Design the plate that closes the top and bottom of a revolving lamp door. Three doors a robot make 1,200 plates a year, one design for both ends.

Origin: the pivot axis, with y towards the door's painted skin. The skin's outer face has a radius of 182 about a point at y = -150, and its side edges lie at x = ±65, y = 20. The door profile offers M4 screw ports at x = ±40, y = 17. The pivot has a 15 mm spigot and a 30 mm flange on the plate's inner face, with M3 screws at x = ±11 coming from the flange side.

A fixed 6 mm pin reaches 3 mm into the upper plate from outside, 27 mm from the axis. It must end the door's half turn about 2° beyond each end position, passing on the lamp side (negative y). The servo can drive against it with 4 N m. A fixed liner surrounds the door at radius 70.5, and the side edges of the body's window stand 69.5 mm from the axis. The plate should hide the lamp space, which reaches y = -36, and is wiped with disinfectant. Inside the door a sloping mirror, the pivot cover, screens the pivot from the lamps between x = ±39 and out to y = -40.

Shut, the plate must follow the body's round; open, it must cap the lamps. I take a disc of 65.5 mm radius, centred 12 mm towards the skin, and trim it by the 182 mm body radius. Its corners then meet the skin's edges and sweep 68 mm, 2.5 mm inside the liner and 1.5 mm inside the window's edges. On the lamp side it reaches 53.5 mm, well past the tubes.

The stop is a half-round slot, 8 mm wide, at 27 mm radius. The 6 mm pin has 1 mm to spare at each end, which is 2.1° of overtravel. At 4 N m it presses with 4 / 0.027 = 148 N on 6 x 3 mm, or 8 MPa.

I choose 4 mm aluminium: the pin's tip stays 1 mm short of the inner face, the M4 countersinks fit, and the pivot's M3 screws get 4 mm of thread. The plate is laser-cut, tapped and countersunk in a jig, and anodised for wiping. The lower plate's slot stays unused.

CAD program (FreeCAD, mm):

```python
"""Door end."""

import FreeCAD as App
import Part
from FreeCAD import Vector

BODY_R = 182
PIVOT_R = 150
END_T = 4
DOOR_PORTS, PIVOT_SCREWS = [(-40, 17), (40, 17)], [(-11, 0), (11, 0)]
DOOR_STOP_R = 27
DOOR_STOP_SLOT = 8
CLEARANCE = {3: 3.4, 4: 4.5, 5: 5.5, 6: 6.6, 8: 9}


def rod(d, z0, z1, spot=(0, 0)):
    return Part.makeCylinder(d / 2, z1 - z0, Vector(spot[0], spot[1], z0))


def arc(*points):
    return Part.Arc(*[Vector(x, y, 0) for x, y in points]).toShape()


def stop_slot():
    r0, r1 = DOOR_STOP_R - DOOR_STOP_SLOT / 2, DOOR_STOP_R + DOOR_STOP_SLOT / 2
    wire = Part.Wire([
        arc((-r1, 0), (0, -r1), (r1, 0)),
        arc((r1, 0), (DOOR_STOP_R, DOOR_STOP_SLOT / 2), (r0, 0)),
        arc((r0, 0), (0, -r0), (-r0, 0)),
        arc((-r0, 0), (-DOOR_STOP_R, DOOR_STOP_SLOT / 2), (-r1, 0)),
    ])
    return Part.Face(wire).extrude(Vector(0, 0, END_T))


def countersink(spot, d):
    """The conical seat of a countersunk screw, its wide end at the top face."""
    depth = 1.12 * d - CLEARANCE[d] / 2
    return Part.makeCone(CLEARANCE[d] / 2, 1.12 * d, depth, Vector(spot[0], spot[1], END_T - depth))


def make_door_end():
    part = Part.makeCylinder(65.5, END_T, Vector(0, 12, 0))
    part = part.common(Part.makeCylinder(BODY_R, END_T, Vector(0, -PIVOT_R, 0)))
    part = part.cut(rod(15.2, 0, END_T))
    # The stop pin runs in this slot, behind the pivot cover, and ends the half turn 2 degrees past open and shut
    part = part.cut(stop_slot())
    for spot in PIVOT_SCREWS:
        part = part.cut(rod(CLEARANCE[3] if False else 3, 0, END_T, spot))
    for spot in DOOR_PORTS:
        part = part.cut(rod(CLEARANCE[4], 0, END_T, spot))
        part = part.cut(countersink(spot, 4))
    return part


result = make_door_end()
Part.show(result)
```
